Top frame of a pool-cleaning robot, between its side covers and lids. Datum: floor at the machine's centre; x forward, y left, z up, in mm.

- Outside: supplied body skin, top at z 258; side covers meet it from z 183 (rear) over 188 (middle) to 140 (front).
- Screws 4.2 at x −80 and 86, y ±157, pressing on lugs at z 158.5.
- Handle guides, 26 high with round ends, on radius 230 about x −23, z −39, over all from 8.5° behind vertical to 20.5° ahead; the frame drops over them.
- Filters, 48 × 244 over their end rails, at x 78 and −99, lift out upward. About 3 kPa of suction must not bypass them.
- Tub round the filters: its rim ends just under this frame, but its front wall, at x 112 to 114, rises to the front lid between y ±123 and closes the front filter's bay there.
- Lid latches, 24 wide at y ±99, hook under x 52.5, z 208.3 and x −73.5, z 214.2.
- Rear lid's 3 mm pins snap in at x −144.5, z 205, y ±45.
- Outlet grille, 67 across, seated at z 243; duct below ends at z 229.7, bore 68.
- Cable sleeve at x −14, y 55: hole 21, lip 4 thick. A clamp below pushes up at z 249.5 with 100 N.
- Sun, chlorine.

One ASA moulding with 2.5 mm walls carries the outlet, the cable and the rear lid, so their positions don't depend on further joints.

Beside both filter openings walls rise from the deck to the lids. Without them the pump would draw through the lid seams instead of the cloth.

The cable's pull comes up through a boss about 30 mm across under the bridge. Two ribs beside it, 14.3 mm from the cable, stiffen the bridge. Each is cut back at one end, so that trapped air can leave.

Each rear hinge pin snaps into two forks. Their barbs leave 2.7 mm for the 3 mm pin, so the 2 mm front jaw springs by 0.3 mm; a window in the deck lets the pin in from above.

The screws sit in deep wells under the lids, and hollow spacers reach down to the lugs. Below the handle guides the side is left open, so that the frame can drop over them.

The part in CadQuery (millimetres):

```python
"""Upper frame."""

import math
import cadquery as cq

WALL = 2.5
DRAFT = 0.6
LEAN = math.tan(math.radians(DRAFT))
SHUT = 3.5          # draft where steel shuts on steel
SHUT_LEAN = math.tan(math.radians(SHUT))
SEAM = 0.5          # gap between two covers
RIM_GAP = 0.25      # between the rims that close the pump's suction room and what lies over them
STATIONS = {3: (-1, 0, 1), 7: (-1, -0.8, -0.5, -0.18, 0.27, 0.65, 1)}
RINGS = [
    (-200, 200, 188, 20, (-44, -44, -44)),
    (-200, 200, 188, 20, (-28, -28, -28)),
    (-200, 200, 188, 20, (-12, -12, -8, -4, -8, -12, -12)),
    (-200, 200, 188, 20, (1, 3, 16, 25, 16, 5, 1)),           # skirt
    (-200, 200, 188, 20, (9, 12, 29, 41, 29, 16, 9)),
    (-201, 201, 188, 20, (14, 17, 35, 47, 35, 21, 14)),       # foot of the arch
    (-208, 208, 200, 20, (20, 24, 42, 55, 43, 29, 20)),       # its lower crest
    (-210, 210, 202, 18, (30, 34, 53, 66, 54, 40, 30)),
    (-211, 211, 203, 16, (45, 51, 74, 90, 75, 57, 45)),
    (-207, 207, 202, 14, (59, 66, 96, 114, 95, 73, 59)),
    (-204, 204, 201, 13, (67, 74, 106, 126, 104, 81, 67)),    # its upper crest
    (-199, 198, 194, 10, (79, 84, 113, 132, 111, 89, 79)),
    (-188, 193, 190, 7.5, (102, 107, 130, 146, 126, 109, 104)),  # aprons over the rollers
    (-160, 169, 187, 4.6, (123, 133, 150, 160, 148, 128, 117)),
    (-157, 168, 186, 3.7, (150, 158, 167, 173, 166, 147, 132)),
    (-156, 167, 185, 3.4, (178, 184, 147)),                   # foot of the band
    (-154, 166, 184, 3.4, (198, 198, 164)),
    (-150, 163, 179, 3.3, (216, 214, 182)),
    (-140, 153, 167, 3.2, (231, 226, 198)),
    (-124, 135, 147, 3.0, (242, 236, 215)),
    (-101, 109, 117, 2.7, (250, 245, 230)),
    (-76, 81, 85, 2.4, (255, 251, 241)),
    (-50, 52, 54, 2.1, (257.5, 255, 249.5)),
    (-24, 24, 24, 2, (258.5, 256.5, 254.5)),
]
SPOKES = (0, 0.22, 0.44, 0.62, 0.76, 0.86, 0.94)   # where each eighth of a ring is sampled
BAND_FOOT = [(-215, 183), (-105, 183, 400), (-50, 188), (0, 188), (55, 177), (128, 144, 130), (215, 140)]
FRONT_LID_EDGE = [(22, 275), (43, 214, 14), (105, 194, 200), (156, 176, 10), (175, 150)]
REAR_LID_EDGE = [(-40, 275), (-41, 221, 12), (-130, 209, 25), (-175, 240)]
FRONT_HALF = 104    # half width of the front panel and the front lid's tongue
TONGUE_FLARE = 15
OUTLET_RIM = 48
SLOT_CENTRE, SLOT_R = (-23, -39), 230
SLOT_TILT, SLOT_SPAN = 6, 11.3      # its middle from the vertical, and half its length, in degrees
GUIDE_H = 26
CLEAR = {2.9: 3.2, 3.5: 3.9, 4.2: 4.6}
FRAME_SCREWS = (-80, 86)
FRAME_SCREW_Y = 157
FRAME_SEAT_Z = 178
COVER_LUG_Z = 156
GRILLE_R, GRILLE_Z, GRILLE_H, DUCT_R, DUCT_Z = 33.5, 243, 6, 34, 230
CABLE_AT = (-14, 55)
CABLE_SEAT_Z = 258.2
RELIEF_HOLE = 21
CLAMP_Z = 249.5
BRIDGE_RIB_AT, BRIDGE_RIB_Z = 14.3, 236
BRIDGE_VENT_X = -33
BAY_X, CARTRIDGE_DEPTH, CARTRIDGE_HALF = (78, -99), 48, 118     # front and rear bay
COAMING_HALF, COAMING_Z, COAMING_T = 123.3, 185, 2.7
REAR_HINGE = (-144.5, 205)
REAR_HINGE_Y = 45
NECK_W = 4.4
FORK_GAP = 3.2
FORK_BARB = 0.25
JAW_ROOT = 6
JAW_T = 2
REAR_PIN = (12, 4, 8)
FINGER_DIPS, FINGER_DIP_Y = [[(47, 219), (54, 203, 3), (69, 198.5, 3), (78, 211)], [(-69, 225), (-61, 212, 3), (-46, 213.5, 3), (-43, 228)]], 163
TUB_FRONT = 112.5
RAIL_OUT = 3.8
RAILS = {1: 3.6, -1: 2}

Y = cq.Vector(0, 1, 0)
Z = cq.Vector(0, 0, 1)


def through(xs, ys, x):
    """The value at x on a smooth curve through (xs, ys) that never overshoots them."""
    rates = [(b - a) / (q - p) for a, b, p, q in zip(ys, ys[1:], xs, xs[1:])]
    slopes = [rates[0], *(2 * p * q / (p + q) if p * q > 0 else 0 for p, q in zip(rates, rates[1:])), rates[-1]]
    k = min(max(sum(p <= x for p in xs) - 1, 0), len(xs) - 2)
    h = xs[k + 1] - xs[k]
    t = (x - xs[k]) / h
    return (1 + 2 * t) * (1 - t) ** 2 * ys[k] + t * (1 - t) ** 2 * h * slopes[k] + t * t * (3 - 2 * t) * ys[k + 1] + t * t * (t - 1) * h * slopes[k + 1]


def outline(sketch, corners):
    """A closed wire on a workplane through corners (u, v) or (u, v, radius)."""
    points = [cq.Vector(*c[:2]) for c in corners]
    for k, (corner, p) in enumerate(zip(corners, points)):
        start, arc = p, None
        if len(corner) > 2:
            back, on = (points[k - 1] - p).normalized(), (points[(k + 1) % len(points)] - p).normalized()
            half = back.getAngle(on) / 2
            reach = corner[2] / math.tan(half)
            start = p + back * reach
            arc = (p + (back + on).normalized() * (corner[2] * (1 / math.sin(half) - 1)), p + on * reach)
        sketch = sketch.lineTo(start.x, start.y) if k else sketch.moveTo(start.x, start.y)
        if arc:
            sketch = sketch.threePointArc(*arc)
    return sketch.close()


def grown(corners, by):
    """The corners of the same outline, larger all round by this much."""
    way = math.copysign(1, sum(a[0] * b[1] - a[1] * b[0] for a, b in zip(corners, corners[1:] + corners[:1])))
    points, out = [cq.Vector(*c[:2]) for c in corners], []
    for k, (corner, p) in enumerate(zip(corners, points)):
        a, b = (p - points[k - 1]).normalized(), (points[(k + 1) % len(points)] - p).normalized()
        m, n = cq.Vector(a.y, -a.x) * way, cq.Vector(b.y, -b.x) * way
        q = p + (m + n) * (by / (1 + m.dot(n)))
        out.append((q.x, q.y, *([max(corner[2] + by * math.copysign(1, a.cross(b).z * way), 0.5)] if len(corner) > 2 else [])))
    return out


def both_sides(half):
    """A symmetric outline from the corners of its half at u >= 0."""
    return half + [(-c[0], *c[1:]) for c in half[::-1] if c[0]]


def slab(x0, x1, y0, y1, z0, z1):
    return cq.Workplane(origin=(x0, y0, z0)).box(x1 - x0, y1 - y0, z1 - z0, centered=False)


def post(at, way, d, length, draft):
    """A round boss, pin or core pin of diameter d at its root."""
    return cq.Workplane(obj=cq.Solid.makeCone(d / 2, d / 2 - length * math.tan(math.radians(draft)), length, cq.Vector(*at), way))


def rib(corners, y0, y1, root):
    """A plate with this side outline, between y0 and y1 at the height root; it thins from there by the draft."""
    tip = max((c[1] for c in corners), key=lambda z: abs(z - root))
    tip, (y0, y1) = tip + math.copysign(1, tip - root), sorted((y0, y1))
    lean, back = abs(tip - root) * LEAN, 2 * root - tip
    plate = outline(cq.Workplane("XZ", origin=(0, y1 + 2, 0)), corners).extrude(y1 - y0 + 4)
    wedge = (
        cq.Workplane("YZ", origin=(-300, 0, 0))
        .polyline([(y0 - lean, back), (y1 + lean, back), (y1 - lean, tip), (y0 + lean, tip)])
        .close()
        .extrude(600)
    )
    return plate.intersect(wedge)


def polar(r, degrees, about=(0, 0)):
    return about[0] + r * math.cos(math.radians(degrees)), about[1] + r * math.sin(math.radians(degrees))


def ring_point(ring, u, v):
    rear, front, half, full, heights = ring
    size = (abs(u) ** full + abs(v) ** full) ** (1 / full)
    u, v, stations = u / size, v / size, STATIONS[len(heights)]
    z = through(stations, heights, u) if len(heights) > 3 else heights[1] + (heights[2] - heights[0]) / 2 * u + ((heights[2] + heights[0]) / 2 - heights[1]) * u * u
    return cq.Vector((front + rear) / 2 + (front - rear) / 2 * u, -half * v, z)


def skin_net():
    """Points and outward normals of the skin's right half, two rows to a ring."""
    eighth = [*SPOKES, 1]
    quarter = [(1, s) for s in eighth] + [(s, 1) for s in SPOKES[::-1]]
    ways = quarter + [(-u, v) for u, v in quarter[-2::-1]]

    def column(u, v):
        """Up the body: a curve that the rings steer."""
        steer = [ring_point(ring, u, v) for ring in RINGS]
        steer = [steer[0] * 2 - steer[1], *steer, steer[-1] * 2 - steer[-2]]
        points = []
        for a, b, c, d in zip(steer, steer[1:], steer[2:], steer[3:]):
            points += [((a + b * 4 + c) / 6, c - a), ((a + b * 23 + c * 23 + d) / 48, (c - b) * 5 + d - a)]
        return points + [(steer[-2], steer[-1] - steer[-3])]

    columns = []
    for u, v in ways:
        before, here, after = (column(u - turn * v, v + turn * u) for turn in (-0.01, 0, 0.01))
        columns.append([(p, up.cross(b[0] - a[0]).normalized()) for a, (p, up), b in zip(before, here, after)])
    return list(zip(*columns))


def skin(depth=0.0):
    """The body as one solid, this far under its outer face."""
    net, wires, runs = skin_net(), [], [0.0]
    middle = [p for p, n in net[len(net) // 2 - 4]]
    for a, b in zip(middle, middle[1:]):
        runs.append(runs[-1] + (b - a).Length)
    for k, row in enumerate(net):
        points = [p - n * depth for p, n in row]
        if k == 0:
            points = [cq.Vector(p.x, p.y, RINGS[0][4][0] - depth) for p in points]
        if k == len(net) - 1:
            points = [p - Z * depth for p, n in row]
        half = cq.Edge.makeSpline(points, [Y * (points[1].y / runs[1]), Y * (points[-2].y / (runs[-2] - runs[-1]))], parameters=runs, scale=False)
        wires.append(cq.Wire.assembleEdges([half, half.mirror("XZ")]))
    return cq.Workplane(obj=cq.Solid.makeLoft(wires))


def wide(corners, half=230):
    """What lies inside a side outline, right across the body."""
    return outline(cq.Workplane("XZ", origin=(0, half, 0)), corners).extrude(2 * half)


def band_foot(rise):
    return [(c[0], c[1] + rise, *c[2:]) for c in BAND_FOOT]


def guide_room():
    """The curved slot for the guides, right across the body."""
    r, middle = (GUIDE_H + 1.2) / 2, 90 - SLOT_TILT
    low, high = middle - SLOT_SPAN, middle + SLOT_SPAN

    def at(radius, degrees):
        return polar(radius, degrees, SLOT_CENTRE)

    return (
        cq.Workplane("XZ", origin=(0, 230, 0))
        .moveTo(*at(SLOT_R + r, low))
        .threePointArc(at(SLOT_R + r, middle), at(SLOT_R + r, high))
        .threePointArc(polar(r, high + 90, at(SLOT_R, high)), at(SLOT_R - r, high))
        .threePointArc(at(SLOT_R - r, middle), at(SLOT_R - r, low))
        .threePointArc(polar(r, low - 90, at(SLOT_R, low)), at(SLOT_R + r, low))
        .close()
        .extrude(460)
    )


def under_guide():
    """Keeps the frame's notch open below, so that it drops over the guides."""
    (x0, z0), (x1, z1) = (polar(SLOT_R, 90 - SLOT_TILT + way * SLOT_SPAN, SLOT_CENTRE) for way in (1, -1))
    r = GUIDE_H / 2 + 0.55
    return wide([(x0 - r, z0), (x0 - r, 160), (x1 + r, 160), (x1 + r, z1)])


def front_lid_outline():
    return FRONT_LID_EDGE + [(215, 150), (215, 275)]


def rear_lid_outline():
    return REAR_LID_EDGE + [(-175, 275)]


def lid_recesses(by=0.0):
    """Where the frame steps down under the lids and the finger dips, larger by this much."""
    recess = (
        wide(grown(front_lid_outline(), by))
        .cut(post((2, 0, 200), Z, 2 * (OUTLET_RIM + 0.5 - by), 90, DRAFT))
        .union(wide(grown(rear_lid_outline(), by)))
    )
    beyond = (
        cq.Workplane("YZ", origin=(-100, 0, 0))
        .polyline([(by - FINGER_DIP_Y - 4, 190), (by - FINGER_DIP_Y + 4, 235), (-220, 235), (-220, 190)])
        .close()
        .extrude(200)
    )
    for corners in FINGER_DIPS:
        dip = wide(grown(corners, by)).intersect(beyond)
        recess = recess.union(dip).union(dip.mirror("XZ"))
    return recess


def tongue(half, foot):
    """The front lid's tongue, which flares into its sides."""
    slope = math.tan(math.radians(22))
    corners = both_sides([(half - 1, foot - 30), (half, 186 + FRONT_HALF - half, TONGUE_FLARE), (half + 32, 193 + FRONT_HALF - half), (half + 32, 230)])
    wire = outline(cq.Workplane("YZ", origin=(125, 0, 0)), corners).val()
    body = cq.Solid.extrudeLinear(wire, [], cq.Vector(70, 0, -70 * slope))
    return cq.Workplane(obj=body).intersect(slab(120, 200, -200, 200, foot, 250))


def frame_wells():
    return [(x, y) for x in FRAME_SCREWS for y in (-FRAME_SCREW_Y, FRAME_SCREW_Y)]


def fork_mouth():
    """Half of the fork that a lid's pin snaps into, from its floor over the barb to its lead-in: (way in, half width) about the pin."""
    r = FORK_GAP / 2
    return [(-r, r - 0.9), (0.9 - r, r), (0.7, r), (1.3, r - FORK_BARB), (1.9, r - FORK_BARB), (4, r + 0.4)]


def rear_fork_spans():
    return [(y + s * (NECK_W / 2 + 0.2), y + s * (NECK_W / 2 + 3.5)) for y in (-REAR_HINGE_Y, REAR_HINGE_Y) for s in (1, -1)]


def rear_forks():
    """Two to each pin of the rear lid: they hang from the band and open upward, and their front jaw springs."""
    (x, z), mouth = REAR_HINGE, fork_mouth()
    r, foot = FORK_GAP / 2, z - JAW_ROOT - 2.6
    jaw = [(x + 0.4, z - r), (x + 0.45, z - JAW_ROOT), (x + r - 0.05, z - JAW_ROOT), *((x + w, z + u) for u, w in mouth[2:]), (x + r + JAW_T - 0.2, z + 4), (x + r + JAW_T, foot)]
    shank = [(x - 3.5, foot), (x - 25, z + 22), (x - 2.2, z + 22)] + [(x - w, z + u) for u, w in mouth[::-1]]
    return [rib(jaw + shank, *span, z + 22) for span in rear_fork_spans()]


def fork_windows():
    """Through the deck over the rear forks, for the pins to pass."""
    x, z = REAR_HINGE
    foot, high, long = z + 4.5, 20, REAR_PIN[0] + 0.8
    window = [(x - 2.2, foot), (x + 3.9, foot), (x + 3.9, foot + high), (x - 2.2 - high * SHUT_LEAN, foot + high)]
    return [cq.Workplane("XZ", origin=(0, y + long / 2, 0)).polyline(window).close().extrude(long) for y in (-REAR_HINGE_Y, REAR_HINGE_Y)]


def bays():
    """Each filter bay: its x, and 1 or -1 for the way its cartridge is turned."""
    return list(zip(BAY_X, (1, -1)))


def bay_openings():
    bay = (
        cq.Workplane()
        .box(CARTRIDGE_DEPTH + 3, 2 * CARTRIDGE_HALF + 3, 150, centered=(True, True, False))
        .edges("|Z")
        .fillet(3)
    )
    openings = bay.translate((BAY_X[0], 0, 130))
    for x in (BAY_X[1], BAY_X[0] + 26):
        openings = openings.union(bay.translate((x, 0, 130)))
    for x, turn in bays():      # notches for the cartridges' rails
        for end, thickness in RAILS.items():
            notch = cq.Workplane(origin=(x, turn * end * CARTRIDGE_HALF, 130)).rect(thickness + 1.2, 2 * RAIL_OUT + 2.4).extrude(150)
            openings = openings.union(notch)
    openings = openings.union(tongue(FRONT_HALF + SEAM / 2, 135))
    openings = openings.union(slab(TUB_FRONT - 4, TUB_FRONT + 17, -COAMING_HALF, COAMING_HALF, 130, 280))
    for y in (-REAR_HINGE_Y, REAR_HINGE_Y):
        openings = openings.union(slab(REAR_HINGE[0] - 3.8, BAY_X[1], y - NECK_W / 2 - 0.3, y + NECK_W / 2 + 0.3, 130, 280))
    for window in fork_windows():
        openings = openings.union(window)
    return openings


def coamings():
    """Walls round the bays, from the deck to the lids, so that the pump draws through the filters and not through the seams."""
    reach = (CARTRIDGE_DEPTH + 3) / 2
    walls = cq.Workplane()
    for x0, x1 in ((BAY_X[0] - reach - 3, 150), (BAY_X[1] - reach - 0.2, BAY_X[1] + reach + 3)):
        plan = [(x0, -COAMING_HALF, 3), (x1, -COAMING_HALF, 3), (x1, COAMING_HALF, 3), (x0, COAMING_HALF, 3)]
        outside = outline(cq.Workplane(origin=(0, 0, COAMING_Z)), grown(plan, COAMING_T)).extrude(75, taper=DRAFT)
        inside = outline(cq.Workplane(origin=(0, 0, COAMING_Z + 75)), grown(plan, 75 * LEAN + 0.05)).extrude(-75, taper=DRAFT)
        walls = walls.union(outside.cut(inside))
    return (
        walls.cut(slab(TUB_FRONT + 4, 160, -160, 160, 150, 280))
        .cut(bay_openings())
        .intersect(lid_recesses(1))
        .intersect(skin(WALL + RIM_GAP))
    )


def make_upper_frame():
    wells = cq.Workplane()
    for x, y in frame_wells():
        wells = wells.union(post((x, y, FRAME_SEAT_Z + RIM_GAP), Z, 13, 42, -1))
        wells = wells.union(post((x, y, COVER_LUG_Z + WALL), Z, 8.2, FRAME_SEAT_Z - COVER_LUG_Z, -DRAFT))      # spacers down to the covers' lugs

    # the deck under the lids, and what hangs from it
    duct = (
        cq.Workplane("XZ")
        .polyline([(0, DUCT_Z), (DUCT_R + WALL, DUCT_Z), (DUCT_R + WALL + 0.3, GRILLE_Z + 4), (DUCT_R + 7, 262), (0, 262)])
        .close()
        .revolve(360, (0, 0, 0), (0, 1, 0))
    )
    spared = lid_recesses(WALL).union(duct).union(wells)
    for fork in rear_forks():
        spared = spared.union(fork)
    for y in (CABLE_AT[1] - BRIDGE_RIB_AT, CABLE_AT[1] + BRIDGE_RIB_AT):
        spared = spared.union(rib([(-45, CLAMP_Z), (BRIDGE_VENT_X, CLAMP_Z, 2), (BRIDGE_VENT_X + 3, BRIDGE_RIB_Z), (45, BRIDGE_RIB_Z), (45, 262), (-45, 262)], y - 0.9, y + 0.9, 262))
    room = skin(WALL).cut(spared)

    frame = (
        wide(band_foot(SEAM / 2) + [(215, 280), (-215, 280)])
        .union(wells)
        .cut(guide_room())
        .cut(under_guide())
        .cut(bay_openings())
        .cut(lid_recesses())
        .intersect(skin())
        .cut(room)
        .union(coamings())
    )

    cable_seat = (*CABLE_AT, CABLE_SEAT_Z - 4)
    frame = frame.union(post(cable_seat, Z, RELIEF_HOLE + 9, 4, 3).union(post(cable_seat, -Z, RELIEF_HOLE + 9, CABLE_SEAT_Z - 4 - CLAMP_Z, 3)))

    # funnel, seat of the grille and the duct under it
    funnel = (
        cq.Workplane("XZ")
        .polyline([
            (0, DUCT_Z - 1), (DUCT_R, DUCT_Z - 1), (DUCT_R - 0.2, GRILLE_Z - 2.2),
            (GRILLE_R - 1.8, GRILLE_Z - 1.6), (GRILLE_R - 1.8, GRILLE_Z), (GRILLE_R + 0.4, GRILLE_Z),
            (GRILLE_R + 0.9, GRILLE_Z + GRILLE_H - 2), (DUCT_R + 5, 262), (0, 262),
        ])
        .close()
        .revolve(360, (0, 0, 0), (0, 1, 0))
    )
    frame = (
        frame.cut(funnel)
        .cut(cq.Workplane(origin=(*CABLE_AT, 240)).circle(RELIEF_HOLE / 2).extrude(30))
        .cut(post(cable_seat, -Z, RELIEF_HOLE + 4, 10, -3))
    )
    for x, y in frame_wells():
        frame = frame.cut(post((x, y, FRAME_SEAT_Z + WALL), Z, 8.8, 50, -1))
        frame = frame.cut(post((x, y, FRAME_SEAT_Z + WALL + 1), -Z, CLEAR[4.2], 25, -DRAFT))
    return frame


result = make_upper_frame()
```
